Design the rear top cover of a robot's forearm. It keeps rain off the electronics and carries some of them, 30 a year.

Datum: elbow axis, x towards the claw, z up.
- The side plates' inner faces are at y ±78. Their top edges lie at z 116 from x −104 to 348, then fall to z 80 at x 524.
- M4 threads at y ±68: x −96.5 and 215, in faces at z 113; x 536, under a 3 mm lid whose top is at z 80.
- Above sits a 10 mm aerial plate with M12 studs coming through at x −36 and 75, y 0. With its aerials it weighs 0.76 kg, and the cover carries it.
- Below hangs a 0.42 kg radio on 20 mm standoffs, by M4 screws at x −35 and 75, y ±30, which come down through the aerial plate and clamp it too.
- Two boxes of under 0.3 kg each hang by M4 screws at x 246 and 326, y ±12 and ±64.
- Two M12 panel sockets need a place towards the front, facing up.

It must come off for service without unbolting the boxes.

One sheet of 5052-H32, 3 mm thick, covers the whole length. This alloy bends without cracking at the 4 mm inside radius, and the sheet carries the 1 kg of boxes and the 0.76 kg of aerials and their plate between its screws.

A laser cuts the outline and the holes, then two bends of about 11° bring the sheet from the high rear down onto the lid. It is 155.4 mm wide and drops between the side plates with 0.3 mm on each side. At the rear its top lies level with their edges. Rain would run through those gaps, so the hood's edges, the aerial plate, the screws and the sockets are all bedded in sealant; the bead round the hood is cut for service and laid afresh afterwards.

Six M4 screws hold it. The radio and both boxes hang from the hood itself, so they lift off with it once their leads are unplugged. The aerial plate, held by the radio's screws, comes off with them. The aerials' studs pass through 14 mm holes, which leave them clear. The two sockets go into 12.5 mm holes in the slope, where there is flat sheet ahead of the boxes. The hood is painted black.

CAD program (build123d, mm):

```python
"""Forearm hood."""

import math
from dataclasses import dataclass, replace
from build123d import *

SHEET = 3
CLEARANCE = {3: 3.4, 4: 4.5, 5: 5.5, 6: 6.6, 8: 9, 10: 11}
CAP_HEAD = {3: 5.5, 4: 7, 5: 8.5, 6: 10, 8: 13, 10: 16}
BUTTON = "ISO7380"
SUNK = "ISO10642"
RADIO = (130, 80, 30)
HOOD_BOX = (100, 72, 24)
FORE_IN = 78
FORE_LOW, FORE_TOP, FORE_HIGH, FORE_BACK = -40, 80, 116, -104
WEBS = (536, 733, 1079)
YOKE_X = 215
BACK_T = 15
HOOD_LINE = [(FORE_BACK, FORE_HIGH - 1.5), (348, FORE_HIGH - 1.5), (514, FORE_TOP + 1.5), (546, FORE_TOP + 1.5)]
ANTENNA_X, GPS_X, AERIAL_PLATE_TOP = -36, 75, 126
RADIO_X = 20
RADIO_DROP = 20
HOOD_BOX_AT = (286, 38)
X, Y, Z = Vector(1, 0, 0), Vector(0, 1, 0), Vector(0, 0, 1)
CUT = Mode.SUBTRACT


def facing(point, out, x_dir=None):
    """A place at the point, with its z along out."""
    return Plane(point, x_dir=x_dir, z_dir=out).location


def outline(corners):
    """A closed outline; a corner's third number rounds it, or chamfers it if negative."""
    points = [c[:2] for c in corners]
    clockwise = sum(a[0] * b[1] - a[1] * b[0] for a, b in zip(points, points[1:] + points[:1])) < 0
    with BuildSketch() as sketch:
        Polygon(*(points[::-1] if clockwise else points), align=None)
        for u, v, size in (c for c in corners if len(c) == 3):
            corner = sketch.vertices().sort_by_distance((u, v, 0))[0]
            fillet(corner, size) if size > 0 else chamfer(corner, -size)
    return sketch.sketch


def discs(d, *centres):
    with BuildSketch() as sketch:
        with Locations(*(centres or [(0, 0)])):
            Circle(d / 2)
    return sketch.sketch


def strip(line, t, r):
    """The section of a sheet of thickness t, bent along a centre line with inside radius r."""
    points = [Vector(p) for p in line]
    ways = [(b - a).normalized() for a, b in zip(points, points[1:])]
    left, right = [], []
    for p, before, after in zip(points, ways[:1] + ways, ways + ways[-1:]):
        shift, turn = Z.cross(before + after) * (t / 2 / (1 + before.dot(after))), before.cross(after).Z
        for side, q, inside in ((left, p + shift, turn > 0), (right, p - shift, turn < 0)):
            side.append((q.X, q.Y, r if inside else r + t) if abs(turn) > 1e-6 else (q.X, q.Y))
    return outline(left + right[::-1])


def upright(sketch, z0, z1, mode=Mode.ADD):
    """Extrudes a sketch in x and y."""
    extrude(Plane.XY.offset(z0) * sketch, z1 - z0, dir=Z, mode=mode)


def across(sketch, y0, y1, mode=Mode.ADD):
    """Extrudes a sketch in x and z."""
    extrude(Plane.XZ.offset(-y0) * sketch, y1 - y0, dir=Y, mode=mode)


@dataclass(frozen=True)
class Screws:
    """Screws of one size: each spot is under a head, z outwards; grip is the thickness that they clamp. A dowel's spot is its outer end, its grip the length to the joint."""

    standard: str
    d: float
    length: float
    grip: float
    spots: list

    def at(self, *places):
        return replace(self, spots=[place * spot for place in places for spot in self.spots])

    @property
    def both(self):
        """With their mirror images on the other side of y = 0."""
        flip = lambda v: Vector(v.X, -v.Y, v.Z)
        return replace(self, spots=self.spots + [facing(flip(s.position), flip(s.z_axis.direction)) for s in self.spots])


def on_z(z, way, points):
    return [facing((x, y, z), Z * way) for x, y in points]


def grid(us, vs):
    return [(u, v) for u in us for v in vs]


def clear(*patterns, sink=0, series=CLEARANCE):
    """Clearance holes, countersunk for such heads, or counterbored as deep as sink."""
    low, high = (Align.CENTER, Align.CENTER, Align.MAX), (Align.CENTER, Align.CENTER, Align.MIN)
    for s in patterns:
        with Locations(*s.spots):
            Cylinder(series[s.d] / 2, s.grip + 0.1, align=low, mode=CUT)
            if s.standard == SUNK:
                Cone(s.d / 2, 1.12 * s.d, 0.62 * s.d, align=low, mode=CUT)
            if sink:
                Cylinder(CAP_HEAD[s.d] / 2 + 0.5, sink, align=high, mode=CUT)


def box_holes(size):
    return grid((10 - size[0] / 2, size[0] / 2 - 10), (10 - size[1] / 2, size[1] / 2 - 10))


def box_screws(size, grip, length):
    """Four screws up into the tapped base of a bought box."""
    return Screws(BUTTON, 4, length, grip, on_z(-grip, -1, box_holes(size)))


LID_ROWS = (-68, 68)
LID_TAPS = Screws(BUTTON, 4, 12, SHEET, on_z(FORE_TOP, 1, grid([0], LID_ROWS)) + on_z(FORE_LOW, -1, grid([0], LID_ROWS)))
HOOD_SCREWS = replace(LID_TAPS, spots=on_z(FORE_HIGH, 1, grid((FORE_BACK + BACK_T / 2, YOKE_X), LID_ROWS)) + on_z(FORE_TOP + SHEET, 1, grid(WEBS[:1], LID_ROWS)))
RADIO_PLACE = facing((RADIO_X, 0, FORE_HIGH - SHEET - RADIO_DROP), -Z, X)  # it hangs clear of the aerials' plugs
RADIO_SCREWS = box_screws(RADIO, AERIAL_PLATE_TOP - FORE_HIGH + SHEET, 20).at(Pos(0, 0, RADIO_DROP) * RADIO_PLACE)
FIRING_PLACE, VIDEO_PLACE = (facing((HOOD_BOX_AT[0], s * HOOD_BOX_AT[1], FORE_HIGH - SHEET), -Z, X) for s in (-1, 1))
HOOD_BOX_SCREWS = box_screws(HOOD_BOX, SHEET, 10).at(FIRING_PLACE, VIDEO_PLACE)
HOOD_DIP = math.degrees(math.atan2(HOOD_LINE[1][1] - HOOD_LINE[2][1], HOOD_LINE[2][0] - HOOD_LINE[1][0]))
HOOD_PLUGS = [Location((HOOD_LINE[1][0], 0, HOOD_LINE[1][1]), (0, HOOD_DIP, 0)) * Pos(x, y, SHEET / 2) for x, y in ((62, -50), (72, 5))]

with BuildPart() as hood:
    across(strip(HOOD_LINE, SHEET, 4), 0.3 - FORE_IN, FORE_IN - 0.3)
    upright(discs(14, (ANTENNA_X, 0), (GPS_X, 0)), FORE_HIGH - SHEET, FORE_HIGH, CUT)
    with Locations(*HOOD_PLUGS):
        Cylinder(6.25, 8, mode=CUT)
    clear(HOOD_SCREWS, RADIO_SCREWS, HOOD_BOX_SCREWS)

result = hood.part
```
